Wires pass through the middle of a robot joint while its motor shaft spins round them at 3,000 rpm. A tube must shield them, turn with the joint's output, and carry that output's magnetic encoder ring past the motor to the circuit board. Along the axis, in mm from the seam between the links:

- Output shaft: bore 15.5 from a stop at -63.5 to -55, then 16.5 clear up to -5.5.
- Rubber V-ring, gripping the tube from -5.5 to -1: for 15.5 to 17.5.
- Motor shaft: bore 17, from -1 to 71.2.
- Encoder ring: bore 15.52, between 75.4 and 80.4, adjustable by 0.8 each way.
- Guide: bore 15.55 from 81.3, closed by a lip at 85.1.

A rubber bush, 14.7 across when free, grips the wires in the output end and needs about 1.2 of squeeze. The load is only the twist of the wires. 12,000 a year.

The bush asks for a bore of about 13.5, and the shafts leave 16.5 outside. Drawn 6061 tube of 15.875 with a wall of 1.2 fits between and suits the V-ring: its bore is 13.5, and it runs 0.56 mm clear of the spinning shaft. Aluminium is also non-magnetic, so it doesn't disturb the encoder ring's field.

Only the ends need turning. The foot is 15.54 across, a press fit with 0.02 a side in the shaft's 15.5, so no flange or screws take up room. It is 10 long for a seat of 8.5, so that the full diameter stays clear of the seat's mouth. The head is 15.50 over 9.7 mm: the encoder ring slides on it to be set, and the guide steadies its end.

The tube is 147.8 long and stops 0.8 short of the guide's lip, so it never rubs there. The turned ends keep a wall of 1 mm. Chamfers at both ends help the fits start.

The part in CadQuery (millimetres):

```python
"""Large sensor tube."""

import cadquery as cq

LEAD_IN = 0.4
TIGHT = 0.02

cone_z = -65
flange_t = 5
tube = 15.875 / 2
land = 7.75
case_top = 54

TUBE_WALL = 1.2
TUBE_LIP = 1
COVER_T = 3.5
POST_H = 15
BOARD_T = 1.6
MAGNET_GAP = 1.3
MAGNET_TRAVEL = 0.8
TUBE_TOP = 10.2

board_z = case_top + COVER_T + POST_H
low = cone_z + 0.5 + TUBE_LIP
top = board_z + BOARD_T + TUBE_TOP

# Radius, length and chamfer of the tube's turned ends: the foot, and the head,
# which carries the encoder ring and runs in the guide.
foot_r, foot_h, foot_edge = land + TIGHT, 2 * flange_t, LEAD_IN
head_r, head_h, head_edge = land, TUBE_TOP - MAGNET_GAP + MAGNET_TRAVEL, 0.2

bore = tube - TUBE_WALL

result = (
    cq.Workplane("XY", origin=(0, 0, low))
    .circle(foot_r)
    .extrude(foot_h)
    .faces("<Z")
    .edges()
    .chamfer(foot_edge)
    .faces(">Z")
    .workplane()
    .circle(tube)
    .extrude(top - low - foot_h - head_h)
    .faces(">Z")
    .workplane()
    .circle(head_r)
    .extrude(head_h)
    .faces(">Z")
    .edges()
    .chamfer(head_edge)
    .faces(">Z")
    .workplane()
    .hole(2 * bore)
)
```
